A flat bronze link, 3 mm thick with 9 mm eyes, folds a robot's forearm, and at each end it turns on a pin held by a 4 mm thick aluminium plate. The link lies against the plate's inner side. Only 4.25 mm is free there before another moving part, and nothing may stand out beyond the plate's outer face. The link pulls with about 300 N square to the pin and swings through roughly 80°, slowly and greased. It must stay on the pin and must not be clamped. Eighty pins a year.

With 4.25 mm of room, a circlip or nut beside the link is hard to fit, so the pin carries its own head and is pressed into the plate from the inside.

The head is 7 mm across and 0.8 mm thick. Under it lies a 5 mm journal, 3.2 mm long, for the 3 mm link: 0.1 mm of play on each side. Head and journal take 4.0 mm and leave 0.25 mm free. The journal's end is a shoulder that stops against the plate, so pressing cannot pinch the link.

The shank is 4.02 mm for a 4 mm hole, and 4 mm long, flush with the plate. The pull acts 1.6 mm from the plate and bends the shank with 300 x 1.6 / 6.3 = 76 MPa. On the journal, 300 / (5 x 3) = 20 MPa suits greased bronze on steel.

It is turned from 42CrMo4 bar and parted off.

The model, in build123d:

```python
"""Cross pin."""

from types import SimpleNamespace as Sizes
from build123d import *

PIVOT_6 = Sizes(d=6, outer=14, ear=4, gap=1, proud=1, sphere=10, recess=16, pilot=2, m=4, thread=6, head=8.5, head_h=2.2)  # a pivot bearing in the same plate; only ear counts here, the plate's thickness
AXLE_TIGHT = 0.02
CROSS_LINK_T = 3
CROSS_PIN = Sizes(head=7, head_h=0.8, journal=5, shank=4)
PLAY = 0.1
Z = Vector(0, 0, 1)


def facing(at, z, x=None):
    """The place at a point whose z looks that way."""
    return Location(Plane(Vector(at), x_dir=x, z_dir=Vector(z)))


def turned(profile, at=(0, 0, 0), along=Z, mode=Mode.ADD):
    """Revolves a closed profile of (radius, height) about an axis."""
    place = facing(at, along)
    half = Face(Wire.make_polygon([(r, 0, h) for r, h in profile]))
    add(Solid.revolve(half, 360, Axis.Z).moved(place), mode=mode)


def stepped_pin(p, journal, length):
    """From under its head: a plain journal, whose end stops it, and a shank that is pressed."""
    r = (p.shank + AXLE_TIGHT) / 2
    with BuildPart() as pin:
        turned([(0, p.head_h), (p.head / 2, p.head_h), (p.head / 2, 0), (p.journal / 2, 0), (p.journal / 2, -journal), (r, -journal), (r, 0.3 - length), (r - 0.15, -length), (0, -length)])
    return pin.part


CROSS_PIN_SIZE = CROSS_LINK_T + 2 * PLAY, CROSS_LINK_T + 2 * PLAY + PIVOT_6.ear  # from under the head: to the journal's end, and to the shank's

result = stepped_pin(CROSS_PIN, *CROSS_PIN_SIZE)
```
